The upright between a mobile robot's deck and its screen. Heights count from the foot plate it stands on; y is sideways from its middle.

At the bottom it stands in a steel collar, bore 51.2 × 131.2 and 43 high, with R7.6 corners. At 542 a plastic neck sits on its end and reaches 32 mm down inside. Two 10 mm thick stays inside tie the screen's housing to its rear wall, at y = ±46; their M5 threads meet that wall at 462 and 496. All the screen's cables run down inside and leave by a way of 26 × 76 in the foot.

A shove of 300 N rearward, along the 51 side of the bore, may act at 673. The robot should stay light and the post should look clean. Yearly need: 200.

A closed tube hides the cables and is stiff for its mass. I choose an aluminium extrusion of 130 × 50 with a 2.5 wall and R7 corners. It leaves 0.6 mm all round in the collar for bonding epoxy, and 45 × 125 inside for cables, stays and neck.

The shove bends it hardest at the collar's rim: 300 × (673 − 43) = 189 N m. The section has about 15,600 mm³, so the stress is 12 MPa. Over that length it gives about 1 mm, so the screen feels firm.

Sawn to 542, its upper end is the neck's seat. The only machining is four 5.5 mm holes for the stays, all in the rear wall, so the front stays plain. They are drilled in a jig.

It is powder coated white, except the ends, which stay bare for the glue.

CAD program (FreeCAD, mm):

```python
"""Post."""

import FreeCAD as App
import Part
from FreeCAD import Vector

AFT = Vector(-1, 0, 0)
CLEAR = {3: 3.4, 4: 4.5, 5: 5.5, 6: 6.6}  # clearance holes
DECK_Z = 370
POST_L = 50
POST_W = 130
POST_R = 7
POST_WALL = 2.5
POST_TOP = 918
FOOT_T = 6
STAY_Y = 46
STAY_ZS = (838, 872)


def rounded_bar(length, width, radius, height):
    bar = Part.makeBox(length, width, height, Vector(-length / 2, -width / 2, 0))
    uprights = [e for e in bar.Edges if e.BoundBox.ZLength > height / 2]
    return bar.makeFillet(radius, uprights)


def box_tube(length, width, wall, radius, height):
    outer = rounded_bar(length, width, radius, height)
    inner = rounded_bar(length - 2 * wall, width - 2 * wall, radius - wall, height)
    return outer.cut(inner)


def stay_holes():
    """On the post's rear wall, from its foot."""
    return [Vector(-POST_L / 2, j * STAY_Y, z - DECK_Z - FOOT_T) for j in (1, -1) for z in STAY_ZS]


post = box_tube(POST_L, POST_W, POST_WALL, POST_R, POST_TOP - DECK_Z - FOOT_T)
for at in stay_holes():
    post = post.cut(Part.makeCylinder(CLEAR[5] / 2, POST_WALL + 1, at, AFT * -1))

result = post
Part.show(result)
```
